An incubator's fan and coil stand in a duct at the back of the chamber. This panel is the duct's front: the fan draws 0.03 m³/s in through it, and the air must leave below the lowest tray.

Heights count from the chamber floor, widths from the middle.
- Two posts leave 480 mm between them. Their front faces have M4 threads 249 mm to each side, at 134, 599, 739 and 1,204 mm.
- A fixed strip in the panel's plane closes the duct from 1,293 mm up.
- The fan's axis is at 1,172 mm, its wheel 14 mm behind the panel. An inlet ring of 150 mm bore joins the panel's rear face.
- A 12 mm finger must not reach the wheel.
- Two 6 mm probes pass through at 1,239 mm, 175 and 215 mm to the left.
- The lowest tray is at 108.5 mm. Trays may be pushed against the panel.
- It is wiped with detergent and 70% ethanol.

Yearly need: 200, without special tools.

The panel is 1,242 mm high and starts 48 mm above the floor. Air leaves there at 0.03 / (0.48 x 0.048) = 1.3 m/s, under the lowest tray. At the top 3 mm remains below the fixed strip.

A honeycomb of 151 hexagonal holes forms the inlet, all within the ring's bore. They are 9.4 mm across flats, too small for a 12 mm finger, with webs of 1.6 mm between them. Together they open 11,600 mm², so the air enters at about 2.6 m/s. That many equal holes suit a turret punch with one small tool.

The material is 1 mm stainless 304, which stands the cleaning agents. Lips folded 15 mm back stiffen the top and bottom edges against a pushed tray and leave the chamber side smooth. They are 476 mm long, to go between the posts, while the 512 mm sheet laps each post by 16 mm.

Eight slots of 7 x 5 mm let the M4 screws sit up to 1.5 mm off sideways. The probes pass through 10 mm holes, with 2 mm of room all round.

The part in CadQuery (millimetres):

```python
"""Baffle. Its chamber side lies on z = 0; y counts up from its middle, 669 mm above the chamber floor.

MID_Z, FAN_Z and the heights in PROBES count from the ground under the cabinet, 211 mm below the chamber floor.
"""

from math import cos, hypot, radians, sin
import cadquery as cq

T = 1  # the usual folded sheet; inside radii are one thickness
MID_Z = 880
ROOM_W = 610
POST_W = 65
BAFFLE_W = 512
BAFFLE_H = 1242
BAFFLE_SCREWS = [(x, z) for x in (-249, 249) for z in (-535, -70, 70, 535)]
FAN_Z, GRILLE_R, GRILLE_PITCH, GRILLE_AF = 1383, 69, 11, 9.4
PROBES = [(-215, 1450), (-175, 1450)]
LIP = 15


def lipped(length, width, lip_length):
    """A sheet stiffened by two lips."""
    inside = (
        cq.Workplane("XY", origin=(0, 0, -LIP))
        .box(lip_length, width - 2 * T, LIP - T, centered=(True, True, False))
        .edges("|X and >Z").fillet(T)
    )
    channel = (
        cq.Workplane("XY", origin=(0, 0, -LIP))
        .box(lip_length, width, LIP, centered=(True, True, False))
        .edges("|X and >Z").fillet(2 * T)
        .cut(inside)
    )
    sheet = cq.Workplane("XY", origin=(0, 0, -T)).box(length, width - 4 * T, T, centered=(True, True, False))
    return sheet.union(channel)


def grille_rows():
    """Height on the baffle and number of holes of each row of the honeycomb."""
    step = GRILLE_PITCH * sin(radians(60))
    return [(FAN_Z - MID_Z + row * step, sum(hypot((k + row % 2 / 2) * GRILLE_PITCH, row * step) < GRILLE_R for k in range(-7, 8)))
            for row in range(-7, 8)]


screw_slots = cq.Workplane("XY").pushPoints(BAFFLE_SCREWS).slot2D(7, 5).extrude(-T)
probe_holes = cq.Workplane("XY").pushPoints([(x, z - MID_Z) for x, z in PROBES]).circle(10 / 2).extrude(-T)

baffle = lipped(BAFFLE_W, BAFFLE_H, ROOM_W - 2 * POST_W - 4).cut(screw_slots).cut(probe_holes)

for y, count in grille_rows():
    # local x runs up the baffle, so the hexagons stand on a corner
    row_holes = (
        cq.Workplane(cq.Plane(origin=(0, y, 0), xDir=(0, 1, 0), normal=(0, 0, 1)))
        .rarray(1, GRILLE_PITCH, 1, count)
        .polygon(6, GRILLE_AF / cos(radians(30)))
        .extrude(-T)
    )
    baffle = baffle.cut(row_holes)

result = baffle
```
